- Side wall of a drawer bank in a tool cabinet, one at the left and one at the right.
- Datum: cabinet face y = 0, wall's mid-height z = 0, drawer-side face x = 0.
- Floor plate at z = -368, with slots for 20 mm tongues at y = 90 and 330. Worktop at z = 402. Rear wall at y = 443.8.
- A skin's return lies on the outer side, y 1–22.
- Nine drawer levels, 75 mm apart, the lowest slide centred at z = -337.5. Bought slides hook into 36 x 14 mm windows centred at y = 74 and 359.
- An open 53 kg drawer puts 491 N down on the front window and 231 N up on the rear one.
- 37.5 mm above each slide's centre a drawer hook, 2.5 mm thick and 5.6 to 8.1 mm off the wall, needs an edge to catch on, just in front of y = 47.5. It pulls forwards with 520 N, and drops 2.6 mm below that level to release.
- 3,000 a year.

Left and right walls would normally be two parts. I place ten rows of windows evenly about mid-height, one more than the nine levels need, and put tongues at both ends. The same wall then serves the other side upside down.

It is 1.2 mm DC01, 736 mm high, punched on a turret, which can also lance the catches. Each catch is a tab 16 mm wide that stands 10.4 mm out of the wall, with its rear edge at y = 46, 1.5 mm in front of the hook. The 520 N pull acts about 7 mm from the wall and bends the tab edgewise, where it is 16 mm deep: some 70 MPa. The released hook passes nearly 2 mm below it.

Ten 7 mm holes near the front edge are for plug welds to the skin's return. A 16 mm flange at the rear meets the wall behind. It is powder coated with the body.

CAD program (CadQuery, mm):

```python
"""Slide wall."""

import cadquery as cq

W = 695
SILL = 198
T = 1.2
BASE_T = 1.5
LAP, JAMB_LAP = 16, 22  # the rear flange, and the skin's return on the wall's outer side
BAY_Y = 250
CELL = 75
CELLS = 9
CELL_Z = SILL + 3
SLIDE_Y = 24
SLIDE_Z = 27.5
MOUNTS = (50, 335)
WINDOW = (36, 14)
BANK_D = W - BAY_Y - T
WALL_Z = CELL_Z + SLIDE_Z + CELLS * CELL / 2  # a slide wall's rows lie evenly about its middle, so it serves either side
WALL_H = 2 * (WALL_Z - SILL)
TONGUES = (90, 330)
TONGUE_W = 20
WELD_HOLE = 7
LATCH_Z = SLIDE_Z + CELL / 2
STRIKE_Y, STRIKE_W, STRIKE_L = 38, 16, 11

STRIKES = [(0, STRIKE_Y, CELL_Z + cell * CELL + LATCH_Z - WALL_Z) for cell in range(CELLS)]


def plain_wall(depth):  # serves either side, upside down on the left
    sheet = (
        cq.Workplane("XY", origin=(0, 0, -WALL_H / 2))
        .moveTo(LAP, depth)
        .lineTo(2 * T, depth)
        .tangentArcPoint((0, depth - 2 * T), relative=False)
        .lineTo(0, 2 * T)
        .lineTo(T, 2 * T)
        .lineTo(T, depth - 2 * T)
        .tangentArcPoint((2 * T, depth - T), relative=False)
        .lineTo(LAP, depth - T)
        .close()
        .extrude(WALL_H)
    )
    tongues = (
        cq.Workplane("YZ")
        .pushPoints([(y, 0) for y in TONGUES])
        .rect(TONGUE_W, WALL_H + 4 * BASE_T)
        .extrude(T)
    )
    rows = [(row - CELLS / 2) * CELL for row in range(CELLS + 1)]
    weld_holes = (  # plug welded to the skin's return
        cq.Workplane("YZ")
        .pushPoints([(T + JAMB_LAP / 2, z) for z in rows])
        .circle(WELD_HOLE / 2)
        .extrude(T)
    )
    # where the bayonets of a slide hook in
    windows = (
        cq.Workplane("YZ")
        .pushPoints([(SLIDE_Y + y, z) for y in MOUNTS for z in rows])
        .rect(*WINDOW)
        .extrude(T)
    )
    return sheet.union(tongues).cut(weld_holes).cut(windows)


depth = BANK_D

slots = (
    cq.Workplane("XY")
    .pushPoints(STRIKES)
    .box(4 * T, STRIKE_W, STRIKE_L, centered=(True, True, False))
)
strikes = (
    cq.Workplane("XY")
    .pushPoints(STRIKES)
    .box(STRIKE_L, STRIKE_W, T)
    .translate((T / 2 - STRIKE_L / 2, 0, 0))
)

result = plain_wall(depth).cut(slots).union(strikes)
```
